A thin ball bearing is pressed on an oval cam, and its open-sided plastic cage can creep out at the back. Design the piece that stops it.

Take the cam's shoulder as z = 0. The shoulder is 49 mm across; the oval seat in front of it measures 46.24 by 44.21 mm and is 10 mm long, including a 0.5 mm lead chamfer. The bearing is 9.015 mm wide and its inner race will press against your piece. The cage runs from 50.0 to 56.6 mm diameter, 0.2 mm in front of the race's back face, and passes the cam at about 1,700 rpm. The outer race moves too: its inner edge comes in to 57.1 mm on the short axis and must not be touched.

The cage pushes only lightly. Grease is present. Quantity: 10,000 a year.

A flat disc clamped between shoulder and inner race needs no fastening of its own. The seat leaves about 0.5 mm once the bearing and the lead chamfer have their length, so the disc is 0.5 mm thick. Hard spring steel strip stays flat at that thickness where the disc overhangs the shoulder.

The outside is 54 mm. That covers the inner 2 mm of the cage and stays 1.5 mm clear of the outer race at its closest.

The bore follows the cam's oval with 0.1 mm all round. A round bore wide enough for the long axis would leave 1.1 mm on each side of the short one, and the disc could slip about 0.6 mm that way, two fifths of its gap to the outer race, before the oval's flanks caught it. In a stamping die the oval costs no more than a circle, and one stroke of a compound die pierces and blanks the disc, which keeps bore and rim true to each other. It also leaves a burr, and the rim lies under the plastic cage, which a burr would shave. So the discs are tumbled until the burr is gone and the edges are rounded by about 0.1 mm. The model shows this round on the rim, where it leaves 1.9 mm of flat under the cage.

The model, in FreeCAD:

```python
"""Cage stop."""

import FreeCAD as App
import Part
from FreeCAD import Vector
from math import cos, radians, sin

CUP_WAVE = 0.5  # a thin toothed cup fits round the bearing; over the balls it is to stand out this far on the long axis, and fall in as far on the short one
BEARING_BORE = 45.212
BEARING_D = 61.341
BALL_D = 5.5
BALL_PCD = (BEARING_BORE + BEARING_D) / 2
BEARING_CLEARANCE = 0.03  # across the diameter as it is bought, group C3
CAM_PRESS = 0.015  # the middle of a k5 seat in the bearing's bore
TRACK_GROWTH = CAM_PRESS * BEARING_BORE / (BALL_PCD - BALL_D)
INNER_TRACK_D = BALL_PCD - BALL_D - BEARING_CLEARANCE / 2 + TRACK_GROWTH
OUTER_TRACK_D = BALL_PCD + BALL_D + BEARING_CLEARANCE / 2
BEARING_PLAY = (OUTER_TRACK_D - INNER_TRACK_D) / 2 - BALL_D  # what is left across one ball once it is pressed on
WAVE = CUP_WAVE + BEARING_PLAY  # the cam's own rise, which also takes up the bearing's play
SEAT_D = BEARING_BORE + CAM_PRESS
STOP_D, STOP_THICKNESS, STOP_PLAY = 54, 0.5, 0.2  # disc that keeps the cage in
STOP_ROUND = 0.1  # tumbling takes off the burr and leaves about this on every edge; only the rim, under the cage, is drawn with it


def polar(radius, angle):
    return radius * cos(radians(angle)), radius * sin(radians(angle))


def oval_point(d, normal):
    """The wave's shape for a circle of diameter d, which keeps its length: the point whose normal stands at an angle to the long axis, x."""
    out, back = polar(WAVE, 2 * normal)
    return App.Rotation(Vector(0, 0, 1), normal).multVec(Vector(d / 2 + out, -2 * back, 0))


def oval_line(d):
    curve = Part.BSplineCurve()
    curve.interpolate(Points=[oval_point(d, normal) for normal in range(0, 360, 5)], PeriodicFlag=True)
    return Part.Wire(curve.toShape())


def oval(d):
    return Part.Face(oval_line(d))


bore = oval(SEAT_D + STOP_PLAY)
disc = Part.Face(Part.Wire(Part.makeCircle(STOP_D / 2)))
stop = disc.cut(bore).Faces[0].extrude(Vector(0, 0, STOP_THICKNESS))
rim = [e for e in stop.Edges if isinstance(e.Curve, Part.Circle)]
stop = stop.makeFillet(STOP_ROUND, rim)

result = stop
Part.show(result)
```
